This part joins a robot finger to the palm's frame. Datum is the knuckle axis at mid-finger; front is the palm side.

The finger's hub, 9.64 mm wide, turns on a hardened 3 mm pin that your part holds. The whole finger swings 12.5° each way about a front-to-back axis 12.5 mm below, on 3 mm pins, also held by you. Their bushes' thrust faces stand 3.78 mm behind and 12.08 mm in front. An actuator eye, 120 N, rides on a 3 mm stud 6.2 mm to the thumb side and 11 mm down; its middle is 9.4 mm behind. Between lies the frame's ear, 4 to 8 mm behind, radius 3.6 mm about the swing axis. The swing pins measure 2.99 mm, the stud's pressed end 3.016 mm and the hinge pin's 3.02 mm. A 4 mm rod with 200 N passes upwards, 5 to 7 mm in front, leaning 4 mm to the thumb side and 3.5 mm to the other. A 1.4 mm harness with its plug also passes. The cover leaves 17.6 mm across. 200 a year.

The rod must pass straight through the swing axis, so the axis can't be one long pin. I make a block with a window and press a short pin into the wall on each side of it. The block is 15.7 mm deep, which leaves 0.08 mm of play at each thrust face.

The window runs 5.7 mm to one side and 6.5 mm to the thumb side, because a 2 mm rod radius plus 4 mm of lean needs 6. The harness's plug goes through it too, and the lead then slips sideways through a 2 mm slit into its own 2.4 mm hole.

Two ears with 3.4 mm round tops carry the hinge pin, 9.8 mm apart. On the thumb side a boss reaches back past the frame's ear, so the stud is loaded 1.4 mm from its seat; from the block's face it would be 5.7 mm.

It is milled from 7075, for thin walls round pressed pins. The window's corners have a 2.1 mm radius for a 4 mm cutter. An M2 thread in the other ear takes the cover.

The part in build123d (millimetres):

```python
"""Yoke right. crank: the side of the swing crank."""

from math import acos, atan2, copysign, cos, degrees, radians, sin, tan
from types import SimpleNamespace as Set
from build123d import *

PRESS = 0.02  # by which the swing pins' holes are smaller than the pins
JOURNAL = 0.01  # by which those pins are under 3 mm
ROOM = 0.2  # from the hub's metal core to each ear; the hub's bushes fill all but 0.08 of it
LEAD = 0.3  # lead-in chamfers
CORNER = 2.1  # inside corners of milled pieces
FAR = 300  # reach of a cut that goes right through
PIN = 3
YOKE_GROMMET = (1.7, 2.4, 8)
PITCHES = {1.6: 0.35, 2: 0.4, 2.5: 0.45, 3: 0.5}
BARREL_R = 4.7
TONGUE = BARREL_R
SWING_Z = -12.5
YOKE = Set(x=(-3.7, 12), half=8.6, z=(-16, -8), ear=3.4, foot=(2.4, 4), window=(2.2, 9.2, 5.7), screw=(6.7, -6))  # foot: width and height of the chamfers that clear the palm shell; screw: of the cover, in the ear away from the crank
YOKE_RELIEF = 0.8  # on the crank's side the window is so much wider, and the chamfer so much narrower: the actuator's rod leans there when the finger swings to that side
SWING_CRANK, CRANK_BOSS = (6.2, -11), (2.4, 0.6)  # the boss that carries the crank's stud out to the actuator's eye: radius, and how much longer it is each way
YOKE_CABLE, YOKE_SLIT = (-1.3, -3.3), (2, 4.6)  # slit: width and reach
STUDS = {"Crank stud": Set(sunk=5, collar=0.3, journal=2.3), "Eye stud": Set(sunk=4, collar=0.35, journal=2.1), "Tail stud": Set(sunk=5, collar=0.8, journal=3.6)}
PLATE = (-8, -4)


def polar(r, angle, u=0.0, v=0.0):
    return u + r * cos(radians(angle)), v + r * sin(radians(angle))


def outline(corners):
    """A face through corners (u, v), or (u, v, radius) where they are rounded."""
    spots, ends = [Vector(*c[:2]) for c in corners], []
    for k, (c, p) in enumerate(zip(corners, spots)):
        a, b = (spots[k - 1] - p).normalized(), (spots[(k + 1) % len(spots)] - p).normalized()
        half, r = acos(max(-1, min(1, a.dot(b)))) / 2, c[2] if len(c) > 2 else 0
        ends.append((p + a * (r / tan(half)), p + (a + b).normalized() * (r / sin(half) - r), p + b * (r / tan(half))) if r else (p, p, p))
    return joined(ends)


def belt(wheels, grow=0.0):
    """The face inside a belt that runs anticlockwise round wheels (u, v, radius); a negative radius is a hollow."""
    wheels, normals, ends = [(Vector(u, v), r + grow) for u, v, r in wheels], [], []
    for (p, r), (q, s) in zip(wheels, wheels[1:] + wheels[:1]):
        normals.append(degrees(atan2((q - p).Y, (q - p).X) - acos((r - s) / (q - p).length)))
    for k, (p, r) in enumerate(wheels):
        sweep = (normals[k] - normals[k - 1]) % 360 - 360 * (r < 0)
        ends.append([p + Vector(*polar(r, normals[k - 1] + sweep * t)) for t in (0, 0.5, 1)])
    return joined(ends)


def joined(arcs):
    edges = []
    for (a, mid, b), (following, _, _) in zip(arcs, arcs[1:] + arcs[:1]):
        if (a - b).length > 1e-6:
            edges.append(Edge.make_three_point_arc(a, mid, b))
        if (following - b).length > 1e-6:
            edges.append(Edge.make_line(b, following))
    return Face(Wire(edges))


def oblong(u0, u1, v0, v1, r=0.0):
    return outline([(u0, v0, r), (u1, v0, r), (u1, v1, r), (u0, v1, r)])


def sketch_plane(axis, level):
    """Sketches across X are drawn in y and z, across Y in x and z, across Z in x and y."""
    return {"X": Plane.YZ.offset(level), "Y": Plane.XZ.offset(-level), "Z": Plane.XY.offset(level)}[axis]


def pad(sketch, axis, start, end, at=Location(), mode=Mode.ADD):
    way = Plane(at).from_local_coords(getattr(Axis, axis).direction) - at.position
    return extrude(at * sketch_plane(axis, min(start, end)).location * sketch, abs(end - start), dir=way, mode=mode, clean=False)


def pocket(sketch, axis, start, end, at=Location()):
    return pad(sketch, axis, start, end, at, Mode.SUBTRACT)


def spin(profile, axis="Z", centre=(0, 0), at=Location(), mode=Mode.ADD, arc=360):
    """Revolves corners (along the axis, radius) about the line through centre."""
    place = at * sketch_plane(axis, 0).location * Pos(*centre) * Rot(180 * (axis == "Y"), 0, 0) * Rot(0, 0, 37 if arc == 360 else -arc / 2)
    half = place * Plane.XZ.location * outline([(c[1], c[0], *c[2:]) for c in profile])
    return revolve(half, Axis(place), arc, mode=mode, clean=False)


def bore(d, axis, centre, mouth, end, lead=0.0, at=Location(), tip=False):
    """A hole from its mouth to its end, with a lead-in chamfer; tip: it ends in a drill's point."""
    way = copysign(1, end - mouth)
    rim = [(mouth, d / 2 + lead), (mouth + way * lead, d / 2)] if lead else [(mouth, d / 2)]
    return spin([(mouth, 0), *rim, (end, d / 2), (end + way * 0.18 * d * tip, 0)], axis, centre, at, Mode.SUBTRACT)


def tapped(d, axis, centre, mouth, end, blind=False):
    """A thread at its major diameter; a blind one is drilled three pitches deeper."""
    bore(d, axis, centre, mouth, end)
    if blind:
        bore(d - PITCHES[d], axis, centre, mouth, end + copysign(3 * PITCHES[d], end - mouth), tip=True)


crank = 1

(x0, x1), (z0, z1), (w0, w1, wide), (boss, longer) = YOKE.x, YOKE.z, YOKE.window, CRANK_BOSS
stud = (crank * SWING_CRANK[0], SWING_CRANK[1])
with BuildPart() as yoke:
    pad(outline([(x0, -YOKE.half), (x1, -YOKE.half, YOKE.ear), (x1, YOKE.half, YOKE.ear), (x0, YOKE.half)]), "Z", z0, z1)
    for side in (-1, 1):
        foot = YOKE.foot[0] - YOKE_RELIEF * (side == crank)
        pocket(outline([(side * (YOKE.half - foot), z0), (side * YOKE.half, z0), (side * YOKE.half, z0 + YOKE.foot[1])]), "X", x0, x1)
        pad(outline([(-YOKE.ear, z1), (YOKE.ear, z1), (YOKE.ear, YOKE.ear, YOKE.ear), (-YOKE.ear, YOKE.ear, YOKE.ear)]), "Y", side * (TONGUE + ROOM), side * YOKE.half)
    pad(belt([(stud[0], stud[1] - longer, boss), (stud[0], stud[1] + longer, boss)]), "X", PLATE[0], x0)
    bore(PIN, "X", stud, PLATE[0], PLATE[0] + STUDS["Crank stud"].sunk + 0.6, LEAD, tip=True)
    tapped(2, "X", (-crank * YOKE.screw[0], YOKE.screw[1]), -YOKE.ear, YOKE.ear)
    pocket(oblong(w0, w1, *sorted((-crank * wide, crank * (wide + YOKE_RELIEF))), CORNER), "Z", z0, z1)  # for the pull rod
    bore(YOKE_GROMMET[1], "Z", YOKE_CABLE, z1, z0)
    pocket(Pos(*YOKE_CABLE) * oblong(0, YOKE_SLIT[1], -YOKE_SLIT[0] / 2, YOKE_SLIT[0] / 2), "Z", z0, z1)  # the harness's plug goes through the window, its lead through this slit
    bore(PIN - JOURNAL - PRESS, "X", (0, SWING_Z), -FAR, FAR)
    bore(PIN, "Y", (0, 0), YOKE.half, -FAR, LEAD)

result = yoke.part
```
